The top platform of a research rover holds its computer and the two front rangers below and its other sensors above, and leaves students room to mount 2 kg of their own things. Datum: platform centre, x across, front at -y; sizes in mm.

Screws to provide for:
- four posts, M5, at (±75, ±65)
- computer, M3, at (±60.5, ±45)
- scanner, M3, at (±20, -55)
- webcam, M3, at (±6, -86.5)
- cable tie, M3, at (0, 76)
- ranger brackets, M2.5: rear (±43.9, 72.5) and (±17.6, 84.7), front (±41.9, -70.5) and (±15.6, -82.7)

The rangers look outwards, 25 degrees off the rover's axis, and must overhang the edge. People lift the loaded rover by the platform: 130 N, perhaps at its middle. Indoors, 120 a year.

All the neighbours bolt to a flat face, so a flat laser-cut sheet does the job without a bend. Lifted at the middle between posts 150 mm apart, it sees 130 x 150 / 4 = 4875 N mm. A width of 150 mm in 2 mm sheet has 100 mm³, which gives 49 MPa; 5052-H32 yields near 190.

The main rectangle is 185 x 150 mm. Front and rear run out to a blunt point with edges at 25 degrees, parallel to the ranger brackets, so each ranger stands at the edge with the flat of its foot on the sheet. The points also carry the webcam and the cable tie. They are rounded to R45 and the corners to R10, since hands take hold there.

Besides the holes for the listed screws there are 38 holes of 3 mm, most of them free for experiments, four of 13 mm for cables, two of 7.5 mm and one of 5 mm. They cost no extra set-up on the laser. The deck is deburred and black anodised.

The part in build123d (millimetres):

```python
"""Deck."""

import math
from build123d import *

CORNERS = {"front left": (1, -1), "front right": (-1, -1), "rear left": (1, 1), "rear right": (-1, 1)}
BODY_Z = 76
NOSE_R = 30
TOP = BODY_Z + NOSE_R
CLEAR = {2: 2.2, 2.5: 2.7, 3: 3.4, 4: 4.5, 5: 5.5, 6: 6.2, 8: 8.2, 12: 12.2}
POST_L = 52
POST_X, POST_Y = 75, 65
DECK_W, DECK_L, DECK_T, DECK_CORNER = 185, 150, 2, 10
POINT_X, POINT_R = 50, 45
SPLAY = 25
DECK_UNDER = TOP + POST_L
DECK_TOP = DECK_UNDER + DECK_T
CABLE_HOLE, CABLE_HOLE_D = (55.5, 57.5), 13
SIDE_HOLE, SIDE_HOLE_D = (78.5, 1), 7.5
CENTRE_HOLE_D = 5
SPARE_HOLE_D = 3
SPARE_HOLES = ((88, 48), (88, 38.5), (88, 16), (88, -14), (82, -11), (70, 50), (73, -40), (70, -49), (42, 32), (38, 35), (42, -31), (38.5, -35), (7.5, 50), (20, 15.5), (24, -11),
               (7, -16), (18, -32), (24, -60), (18.5, -70))
TIE_Y = 76
PC_HOLES = (121, 90)
SCANNER_Y = -55
SCANNER_SCREWS = 40
CAM_SCREW_X = 6
CAM_SCREW_Y = -86.5
RANGER_AT = {1: (33, 83.5), -1: (31, 81.5)}  # rear and front; the front pair sits further in, to leave 15 mm for a power plug that goes into the rover's body below
FOOT_HOLE = (14.5, -5.4)
BOTH = (1, -1)
CUT = Mode.SUBTRACT


def outline(points):
    """A closed polygon, as a face whose normal points up."""
    area = sum(a[0] * b[1] - b[0] * a[1] for a, b in zip(points, [*points[1:], points[0]]))
    return Face(Wire.make_polygon(points if area > 0 else points[::-1]))


def ranger_place(sx, sy):
    """The frame of a ranger's bracket: the rear ones stand on the deck, the front ones hang under it."""
    look = Vector(sx * math.sin(math.radians(SPLAY)), sy * math.cos(math.radians(SPLAY)), 0)
    away = Vector(0, 0, sy)
    return Plane(origin=(sx * RANGER_AT[sy][0], sy * RANGER_AT[sy][1], DECK_TOP if sy > 0 else DECK_UNDER), x_dir=look.cross(away), z_dir=away).location


def foot_holes(sx, sy):
    return [tuple((ranger_place(sx, sy) * Pos(s * FOOT_HOLE[0], FOOT_HOLE[1])).position)[:2] for s in BOTH]


def four(x, y):
    return [(sx * x, sy * y) for sx, sy in CORNERS.values()]


PC_SCREWS = four(PC_HOLES[0] / 2, PC_HOLES[1] / 2)
SCANNER_HOLES = [(s * SCANNER_SCREWS / 2, SCANNER_Y) for s in BOTH]
CAM_HOLES = [(s * CAM_SCREW_X, CAM_SCREW_Y) for s in BOTH]


def deck_outline():
    tip = DECK_L / 2 + POINT_X * math.tan(math.radians(SPLAY))
    half = ((DECK_W / 2, DECK_L / 2), (POINT_X, DECK_L / 2), (0, tip), (-POINT_X, DECK_L / 2), (-DECK_W / 2, DECK_L / 2))
    holes = {CLEAR[5]: four(POST_X, POST_Y), CABLE_HOLE_D: four(*CABLE_HOLE), SIDE_HOLE_D: [(s * SIDE_HOLE[0], SIDE_HOLE[1]) for s in BOTH],
             CENTRE_HOLE_D: [(0, 0)], SPARE_HOLE_D: [(s * x, y) for s in BOTH for x, y in SPARE_HOLES],
             CLEAR[3]: [*PC_SCREWS, *SCANNER_HOLES, *CAM_HOLES, (0, TIE_Y)], CLEAR[2.5]: [p for c in CORNERS.values() for p in foot_holes(*c)]}
    with BuildSketch() as sketch:
        add(outline([*half, *((-x, -y) for x, y in half)]))
        for x, r in ((DECK_W / 2, DECK_CORNER), (POINT_X, DECK_CORNER), (0, POINT_R)):
            fillet([v for v in sketch.vertices() if abs(abs(v.X) - x) < 0.01 and abs(v.Y) > DECK_L / 2 - 0.01], r)
        for d, places in holes.items():
            with Locations(places):
                Circle(d / 2, mode=CUT)
    return sketch.sketch


sketch = deck_outline()
with BuildPart() as part:
    extrude(sketch, DECK_T)

result = part.part
```
